Left wall of the electrics box at the back of a slope mower. Datum: the engine body's rear face and the underside of the box floor; sizes are back, then up.

- The rear wall, 246 back, meets yours; the floor stops inside the chassis plate.
- The lid's underside is 258.5 up, flat to about 186 back, then falls at 45 degrees. It rests over your top edge, flush with your outer face. Inside, the lid's lip stands 1 mm from your inner face and squeezes 1.5 mm foam against the top 30 mm of it.
- M6 bolts: to the body at (15, 216) and (15, 181); to the lid at (90, 240) and (200, 217); to the chassis at (21, 54) and (230, 14).
- A drive bearing's flange, 92 mm square, is centred at (79, −15) and stands through this wall's plane.
- A 20 mm charging socket goes at (163, 196), with 2.9 mm tapping screws 20 mm fore and aft.

The loaded box weighs about 20 kg and rides over rough ground. It gets hosed. 400 a year.

Six bolts, a socket and a bearing flange all meet in one plane, so a flat laser-cut sheet places them together. It is 1.5 mm DC01, welded to the box's rear wall, which stiffens that edge; the chassis bolts hold the lower one.

The top edge follows the lid's flat and its 45 degree slope, 0.2 mm below the metal. The lid can then cover the raw edge. It ends flush with this wall's outer face, so hosed water can get into the 0.2 mm gap; the foam on the lid's lip stops it there, and the flat sheet gives that foam an even face to press on.

Bolt holes are 7 mm for M6, which takes up small welding errors between box, body and chassis. With 100 N a side, tripled for bumps and shared by the two chassis bolts, each hole sees 150 / (6 × 1.5) = 17 MPa.

The lower edge has a notch from a 98 mm square with rounded corners, 3 mm clear of the bearing flange. The socket hole is 20.4 mm, and 2.2 mm pilot holes let its screws cut their own thread. Powder coated.

The model, in CadQuery:

```python
"""Left box side. x runs back from the mower's nose and y up from the ground, so the brief's datum is at (697, 250); the inner face is at z = 0."""

import math
import cadquery as cq

SIDES = (-1, 1)  # left, right
CLEAR = {3: 3.4, 4: 4.5, 6: 6.6, 8: 9}
SHEET = 1.5
TOP = 510
BODY_END = 697
BOX_END = 943
BOX_FLOOR = 250
BOX_CHAMFER = 60
WALL_BOLTS = [(712, 466), (712, 431)]
LID_BOLTS = [(787, 490), (897, 467)]
BOX_BOLTS = [(718, 304), (927, 264)]
SOCKET_AT, SOCKET_D, SOCKET_SCREWS = (860, 446), 20, [(-20, 0), (20, 0)]
SPROCKET_X = 776
SPROCKET_Z = 235
FAN_AT = (792, 415)
FAN_P = 105
FAN_BORE = 116
FAN_SCREWS = [(u * FAN_P / 2, v * FAN_P / 2) for u in SIDES for v in SIDES]


def lid_edge(drop, end):
    """The lid's outline that far below its top: the front, the knee, and the rear, which lies below x = end of the top."""
    knee, slant = BOX_END - BOX_CHAMFER, drop / math.sqrt(2)
    return [(BODY_END + 2, TOP - drop), (knee - drop * math.tan(math.radians(22.5)), TOP - drop), (end - slant, TOP - (end - knee) - slant)]


def holes(at, bore, screws, screw):
    """A bore with its screw holes around it."""
    return (
        cq.Workplane("XY", origin=(*at, 0))
        .circle(bore / 2)
        .extrude(SHEET)
        .pushPoints(screws)
        .circle(screw / 2)
        .extrude(SHEET)
    )


left = True

drop = SHEET + 0.2
_, knee, rear = lid_edge(drop, BOX_END + drop / math.sqrt(2))
sprocket = (
    cq.Workplane("XY", origin=(SPROCKET_X, SPROCKET_Z, 0))
    .rect(98, 98)
    .extrude(SHEET)
    .edges("|Z")
    .fillet(14)
)
side = (
    cq.Workplane("XY")
    .polyline([(BODY_END + 1, BOX_FLOOR), (BOX_END, BOX_FLOOR), rear, knee, (BODY_END + 1, TOP - drop)])
    .close()
    .extrude(SHEET)
    .cut(sprocket)
    .pushPoints(WALL_BOLTS + LID_BOLTS + BOX_BOLTS)
    .circle(7 / 2)
    .cutBlind(SHEET)
)
if left:
    side = side.cut(holes(SOCKET_AT, SOCKET_D + 0.4, SOCKET_SCREWS, 2.2))
else:
    side = side.cut(holes(FAN_AT, FAN_BORE, FAN_SCREWS, CLEAR[4]))

result = side
```
